A planetary reducer must be mounted on the inside of a mower's 5 mm chassis plate, in line with a wheel hub on the outside. The reducer's face has a pilot 32 mm in diameter and 3 mm high and four M5 threads, 11 mm deep, on a 40 mm circle; the plate has a 58.4 mm hole, four 6.6 mm holes on a 76 mm circle at 45 degrees for the hub's M6 screws, and two 4.5 mm holes on 72 mm above and below. The hub has a 58 mm bore, 3.5 mm deep from the plate's outer face, and in it a bearing of 42 mm, whose inner ring is 27 mm across and whose face lies 3 mm beyond the plate; shafts of up to 20 mm turn inside, the peak torque is 35 N m, and 600 are needed yearly.

The reducer has to line up with the hub and not with the plate, so this piece carries a spigot that passes through the plate and centres in the hub's bore. It is turned from 6061-T6 bar, then drilled.

The flange is 96 mm across and 12 mm thick, enough for the hub's M6 screws to thread straight into it. At 35 N m each sees 35 / (4 x 0.038) = 230 N. Two M4 threads take the screws that hold the gearmotor while the hub is off.

The spigot is 57.94 mm across and 7.75 mm long. It enters the hub by 2.75 mm and stops 0.25 mm short of the bearing, so it keeps the bearing in without squeezing it. A 28.4 mm recess in its end clears the inner ring.

On the other face a recess 32 mm wide and 3.5 mm deep takes the reducer's pilot. The M5 screw heads sink into 9.5 mm counterbores in the spigot. A 24 mm bore clears the shafts.

CAD program (OpenSCAD, mm):

```openscad
// Gear flange. z = 0 is the plate's inner face, z points outward to the hub, and x runs up and down.

$fn = 192;
eps = 0.01;

REDUCER_PILOT = 32;
REDUCER_PCD = 40;
FLANGE_D = 96;
FLANGE_PCD = 76;
FLANGE_SPIGOT = 58;
SPIGOT_L = 7.75;  // the spigot leaves the bearings 0.25 of float
KEEPER_PCD = 72;
GEAR_FLANGE_T = 12;
CHAMFER = 0.5;

pilot_r = REDUCER_PILOT / 2;
flange_r = FLANGE_D / 2;
spigot_r = FLANGE_SPIGOT / 2 - 0.03;

GEAR_FLANGE = [
    [pilot_r, -GEAR_FLANGE_T + CHAMFER],
    [pilot_r + CHAMFER, -GEAR_FLANGE_T],
    [flange_r - CHAMFER, -GEAR_FLANGE_T],
    [flange_r, -GEAR_FLANGE_T + CHAMFER],
    [flange_r, -CHAMFER],
    [flange_r - CHAMFER, 0],
    [spigot_r, 0],
    [spigot_r, SPIGOT_L - CHAMFER],
    [spigot_r - CHAMFER, SPIGOT_L],
    [14.2, SPIGOT_L],
    [14.2, 7],
    [12, 7],
    [12, -8.5],
    [pilot_r, -8.5]
];


module bolt_circle(pcd, start = 45, count = 4) {
    for (k = [0 : count - 1])
        rotate([0, 0, start + 360 * k / count])
            translate([pcd / 2, 0, 0])
                children();
}


module bore(d, z0, z1) {
    translate([0, 0, z0])
        cylinder(d = d, h = z1 - z0);
}


difference() {
    rotate_extrude()
        polygon(GEAR_FLANGE);

    bolt_circle(FLANGE_PCD)
        bore(6, -GEAR_FLANGE_T - eps, eps);
    bolt_circle(KEEPER_PCD, 0, 2)
        bore(4, -GEAR_FLANGE_T - eps, eps);
    bolt_circle(REDUCER_PCD, 0) {
        bore(5.5, -GEAR_FLANGE_T - eps, eps);
        bore(9.5, 0, SPIGOT_L + eps);
    }
}
```
